- Stiffens the curved sheet lid of a truck's battery box, and keeps the lid in place without screws. The lid is lifted off by hand.
- Three stand under each lid, running front to back: one in the middle, one with its mid-plane 365 to either side. 600 a year.
- Datum: x from the box's front face, z from the floor.
- The lid's underside is an arc of radius 560, with its crown at x = 190, z = 868.
- Front and rear walls have inner faces at x = 10 and 252, with tops at z = 833 and 861. The side walls' inner faces are 369 from the middle.
- The battery's top is at z = 778; keep at least 30 above it.
- The lid should not shift more than 2 mm either way.

This rib does two jobs with its outline. The upper edge is cut to the lid's 560 radius, so the thin sheet is pulled to its true curve as it is welded on. The ends drop between the box's walls and locate the lid.

It is 240 long in a 242 gap, 1 clear at each end. Its lower edge is at z = 818, so it reaches 15 below the top of the front wall and 43 below the rear one. That is enough to stop the lid sliding, and still 40 above the battery.

I use 5 mm S235. On the outer planes that leaves 1.5 to the side walls, which holds the lid sideways too. The lower corners are rounded to 4, so the rib finds its way in when the lid is set down at an angle. A laser cuts the whole piece.

The part in FreeCAD (millimetres):

```python
"""Lid rib. Holds the lid's curve, and drops between the box's walls."""

import math

import FreeCAD as App
import Part
from FreeCAD import Vector

BOX_L = 262
BOX_FRONT_T = 10
BOX_REAR_T = 10
FLOOR_T = 8
FLOOR_Z = 110
LID_CROWN = (190, 868)
LID_R = 560
LID_RIB_T = 5
BATTERY = (236, 660, 660)  # length, width, height
BATTERY_TOP = FLOOR_Z + FLOOR_T + BATTERY[2]
LID_RIB_LOW = BATTERY_TOP + 40


def point(x, z):
    """A point on the rib's near face."""
    return Vector(x, -LID_RIB_T / 2, z)


def lid_z(x):
    """The height of the lid's curve at x."""
    return LID_CROWN[1] - LID_R + math.sqrt(LID_R**2 - (x - LID_CROWN[0]) ** 2)


x0 = BOX_FRONT_T + 1
x1 = BOX_L - BOX_REAR_T - 1
radius = 4
mid = radius * (1 - math.sqrt(0.5))  # from the corner's sides to the middle of its arc

front_top = point(x0, lid_z(x0))
front_low = point(x0, LID_RIB_LOW + radius)
low_front = point(x0 + radius, LID_RIB_LOW)
low_rear = point(x1 - radius, LID_RIB_LOW)
rear_low = point(x1, LID_RIB_LOW + radius)
rear_top = point(x1, lid_z(x1))

rib = Part.Wire([
    Part.LineSegment(front_top, front_low).toShape(),
    Part.Arc(front_low, point(x0 + mid, LID_RIB_LOW + mid), low_front).toShape(),
    Part.LineSegment(low_front, low_rear).toShape(),
    Part.Arc(low_rear, point(x1 - mid, LID_RIB_LOW + mid), rear_low).toShape(),
    Part.LineSegment(rear_low, rear_top).toShape(),
    Part.Arc(rear_top, point(*LID_CROWN), front_top).toShape(),
])

result = Part.Face(rib).extrude(Vector(0, LID_RIB_T, 0))
Part.show(result)
```
